Behind the chuck of a small rotary axis, this piece carries the spindle's front bearing and closes the gear chamber. z starts at the headstock block's front face and runs inward.

- Block: pocket 90.4 square with 4.5 corners, 10.2 deep, then an 88 mm bore. M6 threads on a 100 circle at 45°.
- Ring gear in that bore, its front at z 14. This piece must clamp it.
- Bearing 30 x 55 x 13 at z -7.5 to 5.5, its outer ring pressed in. It takes 600 N across and 1,140 N inward: 500 of thrust and 640 from preload springs.
- Lip seal 45 x 55 x 4, from z -12.5.
- Chuck flange, 100 across, turning with its back at z -13.
- Planet carrier, 72 across, turning from z 8.

Build rate: 500 a year.

The bearing must run true to the ring gear, so a spigot of 87.98 mm goes into the same bore as the gear. It reaches z 14 while the 10 mm flange is still 0.2 off the pocket's floor, so all the force of the four M6 screws clamps the gear.

I mill it from aluminium plate. Seat and spigot face opposite ways, so I cut the spigot first and clock the bearing's seat to it. Bearing and seal share one bore of 54.98, open to the front, in a boss 80 mm across that ends 0.5 short of the chuck flange.

Behind the bearing a lip 2 mm thick narrows the bore to 49. It carries the inward force: 1,140 / (π x 55 x 2) = 3.3 MPa in shear. Beyond it the bore opens to 78 for the carrier.

The screws' heads are sunk 6.5 mm.

CAD program (build123d, mm):

```python
"""Bearing housing."""

from math import cos, radians, sin
from build123d import *

CLEAR = {3: 3.4, 4: 4.5, 5: 5.5, 6: 6.6, 8: 9}
COUNTERBORE = {3: 6, 4: 8, 5: 10, 6: 11, 8: 14}
TIGHT = 0.02
SNUG = 0.02
SQUARE = 90
SQUARE_R = 4.5
SQUARE_T = 10
HOUSING_CIRCLE = 100
HOUSING_SINK = 6.5
BOSS_D, BOSS_Z = 80, -12.5
FRONT_BEARING, FRONT_Z = (30, 55, 13, 38), -7.5  # sealed 6006, which locates the spindle
FRONT_SHOULDER = (49, 2)  # behind its outer ring
CHAMBER_D = 78
GEAR_Z = 14
RING_D = 88


def polar(r, angle):
    return r * cos(radians(angle)), r * sin(radians(angle))


def circle_of(d, n, start=0):
    return [polar(d / 2, start + k * 360 / n) for k in range(n)]


def steps(z, *rows, bore=False, c=0.5, sharp=None):
    """Half outline (r, z) of a stepped shaft or bore from z on; rows are (diameter, end). Outer corners are chamfered by c, but for one diameter."""
    way, points = (-1 if bore else 1), []
    for k, (d, end) in enumerate(rows):
        before, after = (rows[j][0] if 0 <= j < len(rows) else d - 9 * way for j in (k - 1, k + 1))
        points += [(d / 2 - way * c, z), (d / 2, z + c)] if way * (d - before) > 2 * c and d != sharp else [(d / 2, z)]
        points += [(d / 2, end - c), (d / 2 - way * c, end)] if way * (d - after) > 2 * c and d != sharp else [(d / 2, end)]
        z = end
    return points


def section(outside, inside=None):
    """The face to revolve about z, between an outside and a bore."""
    inside = inside or [(0, z) for r, z in (outside[0], outside[-1]) if r]
    with BuildSketch(Plane.XZ) as half:
        Polygon(*outside, *inside[::-1], align=None)
    return half.sketch


def from_below(z, places=((0, 0),)):
    """Places for holes into a face at z that looks down."""
    return [Location((x, y, z), (180, 0, 0)) for x, y in places]


def sunk(d, sink):
    CounterBoreHole(CLEAR[d] / 2, COUNTERBORE[d] / 2, sink)


FRONT_END = FRONT_Z + FRONT_BEARING[2]
FRONT_SEAT = FRONT_BEARING[1] - TIGHT
HOUSING_SCREWS = circle_of(HOUSING_CIRCLE, 4, 45)
HOUSING_BORES = [(FRONT_SEAT, FRONT_END), (FRONT_SHOULDER[0], FRONT_END + FRONT_SHOULDER[1]), (CHAMBER_D, GEAR_Z)]

with BuildPart() as housing:
    with BuildSketch():
        RectangleRounded(SQUARE, SQUARE, SQUARE_R)
    extrude(amount=SQUARE_T)
    revolve(section(steps(BOSS_Z, (BOSS_D, SQUARE_T / 2), (RING_D - SNUG, GEAR_Z), c=0.3)), Axis.Z)
    revolve(section(steps(BOSS_Z, *HOUSING_BORES, bore=True, c=0.3, sharp=FRONT_SHOULDER[0])), Axis.Z, mode=Mode.SUBTRACT)
    with Locations(from_below(0, HOUSING_SCREWS)):
        sunk(6, HOUSING_SINK)

result = housing.part
```
